This panel closes the left side of a wall-hung drinking fountain. Dimensions are in mm: x from the cabinet's middle, y toward the wall, z up from its lowest point.

- The frame's side face is at x = -213.6, its rear at y = 155.1 and its underside at z = 4.4.
- The cabinet front passes y = -114 at z = 3.5 and leans 4° forward going up. The frame's front is 10 behind it.
- The front panel's edge is at x = -198. Its folded edge reaches 8.9 behind its face and needs a backing.
- The top's skirt has its inner face at x = -215.1 and its hem at z = 588. Its screw is at y = -96, z = 597.
- Frame screws, No. 8: x = -189, at 50 and 560 up the sloping front; and from below at (-200, 85).
- Clear two 8 mm screw heads below, at (-200, -60) and (-200, 120).
- It must come off while the cooler hangs, and resist splashes and knocks.
- There is 115 V wiring inside, so the panel must be earthed to the frame.
- 3,000 a year.

The panel has to cover the side, finish the front corner and back up the front panel. One folded sheet does all three. I use 0.91 mm DC01 steel, powder coated after folding, because the frame carries the load. The coat is masked off under the heads of the three frame screws, which earth the panel.

The front edge folds into a 15 mm stile, steps back and ends in a 22 mm lip. The lip lies on the frame, and its face is 9.1 mm behind the stile's, so the front panel's 8.9 mm edge fits with 0.2 mm to spare. The step also stiffens the long edge. The rear and bottom have inward flanges.

The top edge is at z = 605, 17 mm above the skirt's hem. The front panel comes off first, as it covers the two lip screws. With the screws out, this panel slides down by that much and then pulls off sideways. The bottom flange lies under the frame, so nothing blocks this movement.

Screw holes are 5.4 mm to take up frame scatter. Two 10 mm holes clear the heads below. All bends share a 2 mm inside radius.

The part in CadQuery (millimetres):

```python
"""Left panel."""

import math
import cadquery as cq

DOWN = cq.Vector(0, 0, -1)
RIGHT = cq.Vector(1, 0, 0)


def tan(degrees):
    return math.tan(math.radians(degrees))


def direction(degrees):
    return cq.Vector(math.cos(math.radians(degrees)), math.sin(math.radians(degrees)), 0)


def at(point, axis):
    return cq.Plane(point, normal=axis)


WIDTH = 432
DECK = 639
PANEL_T = 0.91
BEND_R = 2
SIDE, REAR, FRONT, LEAN = 214.5, 156, -114, 4
BOTTOM = 3.5  # the screw heads under the cabinet reach z = 0
STILE = 15
SIDE_TOP = DECK - 34
RECESS, LIP, RETURN, FOOT_FROM = 10, 22, 22, -98  # flanges of the panels
BASE_LOW = BOTTOM + PANEL_T
FLANGE = 24
SLOPE = cq.Plane((0, FRONT, BOTTOM), RIGHT, (0, -1, -tan(LEAN)))  # outer face of the front
CLEAR = 5.4
TOP_SCREWS = [at((s * WIDTH / 2, -96, DECK - 42), RIGHT * s) for s in (-1, 1)]
LIP_SCREWS = [at(SLOPE.toWorldCoords((s * 189, up, PANEL_T - RECESS)), SLOPE.zDir) for s in (-1, 1) for up in (50, 560)]
SIDE_SCREWS = [at((s * 200, 85, BOTTOM), DOWN) for s in (-1, 1)]  # reached from below, so that the side panels come off a hung cooler
BASE_SCREWS = [at((s * 200, y, BASE_LOW), DOWN) for s in (-1, 1) for y in (-60, 120)]


def pierce(body, d, *places):
    for place in places:
        body = body.cut(cq.Workplane(place).circle(d / 2).extrude(6, both=True))
    return body


def flange(web, a, b, t, *legs):
    """A flange on the edge a to b of a sheet that lies on the plane web, with its metal to the left.
    Each leg is (angle, length along the sheet's middle); a positive angle folds up."""
    a, b = web.toWorldCoords(a), web.toWorldCoords(b)
    radius, heading = BEND_R + t / 2, 0
    corner = cq.Vector(radius * tan(abs(legs[0][0]) / 2), t / 2, 0)
    bends = []
    for angle, length in legs:
        turn = math.copysign(radius, angle)
        start = corner - direction(heading) * (radius * tan(abs(angle) / 2))
        centre = start + direction(heading + 90) * turn
        bends.append((centre, turn, (heading, heading + angle / 2, heading + angle)))
        heading += angle
        corner = corner + direction(heading) * length

    # up the right side of the sheet, across its end and back down the left side
    profile = cq.Workplane(cq.Plane(a, (b - a).cross(web.zDir), a - b)).moveTo(-1, 0)
    for centre, turn, headings in bends:
        p, q, r = [centre + direction(h + 90) * (-t / 2 - turn) for h in headings]
        profile = profile.lineTo(p.x, p.y).threePointArc((q.x, q.y), (r.x, r.y))
    for side in (-t / 2, t / 2):
        tip = corner + direction(heading + 90) * side
        profile = profile.lineTo(tip.x, tip.y)
    for centre, turn, headings in reversed(bends):
        p, q, r = [centre + direction(h + 90) * (t / 2 - turn) for h in reversed(headings)]
        profile = profile.lineTo(p.x, p.y).threePointArc((q.x, q.y), (r.x, r.y))
    return profile.lineTo(-1, t).close().extrude(-(b - a).Length)


def front_y(height, behind=0):
    return FRONT - (height - BOTTOM) * tan(LEAN) + behind / math.cos(math.radians(LEAN))


web, back = cq.Plane((-SIDE, 0, 0), (0, 1, 0), (1, 0, 0)), BEND_R + PANEL_T
low, rear = BOTTOM + back, REAR - back
a, b, c, d, e = (FOOT_FROM, low), (rear, low), (rear, SIDE_TOP), (front_y(SIDE_TOP, back), SIDE_TOP), (front_y(BOTTOM, back), BOTTOM)
panel = (
    cq.Workplane(web)
    .polyline([a, b, c, d, e, (FOOT_FROM - 1, BOTTOM), (FOOT_FROM - 1, low + 0.5), (FOOT_FROM, low + 0.5)])
    .close()
    .extrude(PANEL_T)
    .union(flange(web, a, (rear - 1, low), PANEL_T, (90, FLANGE)))
    .union(flange(web, (rear, low + 1), c, PANEL_T, (90, RETURN)))
    .union(flange(web, d, e, PANEL_T, (90, STILE - PANEL_T), (90, RECESS - PANEL_T), (-90, LIP)))
)
panel = pierce(panel, CLEAR, *TOP_SCREWS, *LIP_SCREWS, *SIDE_SCREWS)
panel = pierce(panel, 10, *BASE_SCREWS)  # clears their heads

result = panel
```
